Brush rollers of a cleaning robot are pulled out sideways for washing. At that end a removable block closes the way out and carries the pin on which the roller turns.

Datum: roller axis, on the outer face of a 4 mm end plate.
- Opening: 68 mm in diameter, with an upright flat 32.8 mm to one side. It runs out through the plate's lower edge, 20 mm below the axis.
- Pin: steel, 8.06 mm over the 14 mm that the block must grip, with an 11 mm collar inboard. The roller loads it with up to 40 N, 18 mm inboard of the datum.
- A swing latch presses inward, 14 mm outside the plate, reaching over the flat side to 23 mm from the axis.
- The block must not turn, and must stay within 40 mm of the plate.
- Wet and gritty; handled daily.
- 2,400 a year.

The block is a door, a bearing seat and a grip in one, which suits an ABS injection moulding with 2 mm walls.

A rim 3 mm deep enters the opening with 0.25 mm of play and centres the pin. Its flat meets the plate's flat and stops rotation. A flange of 74 mm diameter and 2 mm thick overlaps the plate by 3 mm round the curved part. Above it a drum rises to 14 mm, level with the latch, so the latch clamps the flange home.

The pin is pressed into a boss with an 8 mm reamed seat, 17 mm deep. 40 N acts 25 mm from the middle of the grip: 6 × 1,000 / (8 × 14²) plus 0.4 gives about 4.2 MPa on the plastic, which ABS carries easily. The press itself weighs more: 0.06 mm on 8 mm stretches the bore by 0.75%, which at a modulus of 2,300 MPa leaves about 15 MPa of lasting hoop tension in the boss's 2.3 mm wall. That is too much for ABS that is wetted daily, as it may craze and split. The seat is drawn at 8 mm and must be reamed to 8.03 mm instead: that halves the tension to about 7 MPa, and at a friction of 0.2 the fresh press still holds the pin against some 200 N. The boss needs more depth than the drum has, so a raised part stands out to 23 mm, which also gives fingers a hold.

The part in FreeCAD (millimetres):

```python
"""Idler block. The roller's door: its rim sits in the end plate's opening, and the latch clamps its flange on the plate."""

import math
import FreeCAD as App
import Part
from FreeCAD import Vector

Z = Vector(0, 0, 1)
FAR = 400  # beyond the robot
DRAFT = 1
HOOD_R = 34
LATCH_Z = 14
DOOR_FLAT = 32.8


def outline(plan, z):
    """A wire at height z from (x0, y0, x1, y1, corner radius)."""
    x0, y0, x1, y1, r = plan
    if not r:
        return Part.makePolygon([Vector(x0, y0, z), Vector(x1, y0, z), Vector(x1, y1, z), Vector(x0, y1, z), Vector(x0, y0, z)])
    centres = ((x0 + r, y0 + r, 180), (x1 - r, y0 + r, 270), (x1 - r, y1 - r, 0), (x0 + r, y1 - r, 90))
    arcs = [Part.makeCircle(r, Vector(x, y, z), Z, turn, turn + 90) for x, y, turn in centres]
    edges = []
    for arc, following in zip(arcs, arcs[1:] + arcs[:1]):
        edges += [arc, Part.makeLine(arc.Vertexes[-1].Point, following.Vertexes[0].Point)]
    return Part.Wire(edges)


def rod(d, length, draft=0):
    """A cylinder up from the origin; with draft it widens on its way."""
    if draft:
        return Part.makeCone(d / 2, d / 2 + length * math.tan(math.radians(draft)), length)
    return Part.makeCylinder(d / 2, length)


def oblong(u, v, wide, high, radius):
    return (u - wide / 2, v - high / 2, u + wide / 2, v + high / 2, radius)


def grown(plan, by):
    """An outline with every side moved outward."""
    x0, y0, x1, y1, radius = plan
    return (x0 - by, y0 - by, x1 + by, y1 + by, max(radius + by, 0.5) if radius else 0)


def drafted(plan, start, end, draft=DRAFT):
    """A prism that narrows from start to end."""
    narrow = grown(plan, -abs(end - start) * math.tan(math.radians(draft)))
    return Part.makeLoft([outline(plan, start), outline(narrow, end)], True, True)


def roller_way(grow, low, high):
    """The opening in an end plate through which a roller slides out; its flat keeps the idler block from turning."""
    way = Part.makeCylinder(HOOD_R + grow, high - low, Vector(0, 0, low))
    return way.common(Part.makeBox(FAR + DOOR_FLAT + min(grow, 0), 2 * FAR, high - low, Vector(-FAR, -FAR, low)))


IDLER_SEAT = (8, 20.5)
IDLER_SILL = (-50, -20, DOOR_FLAT - 0.25, 50, 0)


def idler_form(inset=0):
    """A drum that shuts the roller's way, with the pin's block and a step on it."""
    drum = rod(2 * (HOOD_R - 0.25 - inset), LATCH_Z - inset, -DRAFT).common(drafted(grown(IDLER_SILL, -inset), 0, LATCH_Z))
    blocks = [drafted(grown(oblong(*plan), -inset), 8, high - inset) for plan, high in (((-5.5, 4, 33, 28, 4), 23), ((-22, 5, 14, 12, 3), 18))]
    return drum.multiFuse(blocks).removeSplitter()


idler = idler_form()
idler = idler.makeFillet(2, [e for e in idler.Edges if e.CenterOfMass.z > 23 - 0.01])

flange = rod(2 * HOOD_R + 6, 2).common(drafted(IDLER_SILL, 0, LATCH_Z))
idler = idler.fuse(flange).removeSplitter()

sill = Part.Face(outline(IDLER_SILL, -3)).extrude(Vector(0, 0, 3))
rim = roller_way(-0.25, -3, 0).cut(roller_way(-2.25, -3, 0)).common(sill)
idler = idler.fuse(rim).removeSplitter()

hollow = idler_form(2).cut(rod(12.6, 23, 0.6)).cut(drafted(oblong(0, -6, 4, 7, 0.5), 23, 0, 0.6))
idler = idler.cut(hollow)
idler = idler.cut(rod(IDLER_SEAT[0], 17)).cut(rod(IDLER_SEAT[0] - 0.3, IDLER_SEAT[1], -DRAFT))

result = idler.removeSplitter()
Part.show(result)
```
